A U-shaped strap holds a feed pipe to the end tube of a fence. Its two legs pass the tube with a gap on each side, and a part is needed to fill each gap.

- The fence tube is 42.4 mm in diameter; its axis is the datum.
- The inner faces of the strap's legs lie 57.35 mm from the axis, one on each side. The legs are 40 mm wide.
- One M12 bolt runs through legs and tube, square to the tube, and is tightened with a spanner.
- The part must keep the legs from bending inward.
- Slurry splashes and wash water.
- Two per strap, 200 a year.

Each gap is 57.35 - 21.2 = 36.15 mm, so that is the length. The part only works in compression round a bolt, and a sawn ring of tube does that.

An 18 × 2.5 tube leaves a 13 mm bore for the M12 bolt, close enough to keep the ring centred. Its 18 mm outside stays well within the strap's 40 mm width. The ends are cut square: the fence tube's surface falls away by only 2 mm across the ring, so a saddle isn't worth an operation.

S235 with hot-dip zinc matches the wet place and costs little. The open bore lets the zinc run through without any vent hole.

CAD program (build123d, mm):

```python
"""Strap spacer."""

from collections import namedtuple
from build123d import *

Pipe = namedtuple("Pipe", "d wall")
Z = Vector(0, 0, 1)
ON_BASE = (Align.CENTER, Align.CENTER, Align.MIN)
POST = Pipe(48.3, 3.2)
RAIL = Pipe(42.4, 2.6)
ZINC_ROOM = 0.2
BRACE_SLEEVE = Pipe(18, 2.5)
DROP_PIPE = Pipe(114.3, 2)


def round_bar(d, start, end, mode=Mode.ADD):
    start, end = Vector(start), Vector(end)
    with Locations(Plane(start, z_dir=end - start)):
        Cylinder(d / 2, (end - start).length, align=ON_BASE, mode=mode)


def bore(holes):
    for hole in holes:
        round_bar(hole.d, hole.at, Vector(hole.at) + Vector(hole.along).normalized() * hole.depth, Mode.SUBTRACT)


def straight_tube(pipe, start, end, holes=(), axis=Z):
    with BuildPart() as tube:
        with BuildSketch(Plane(axis * start, z_dir=axis)):
            Circle(pipe.d / 2)
            Circle(pipe.d / 2 - pipe.wall, mode=Mode.SUBTRACT)
        extrude(amount=end - start)
        bore(holes)
    return tube.part


POST_STRAP_GAP, DROP_STRAP_GAP = (pipe.d + 2 * ZINC_ROOM for pipe in (POST, DROP_PIPE))
STRAP_SPACER = (BRACE_SLEEVE, RAIL.d / 2, DROP_STRAP_GAP / 2)

result = straight_tube(*STRAP_SPACER)
```
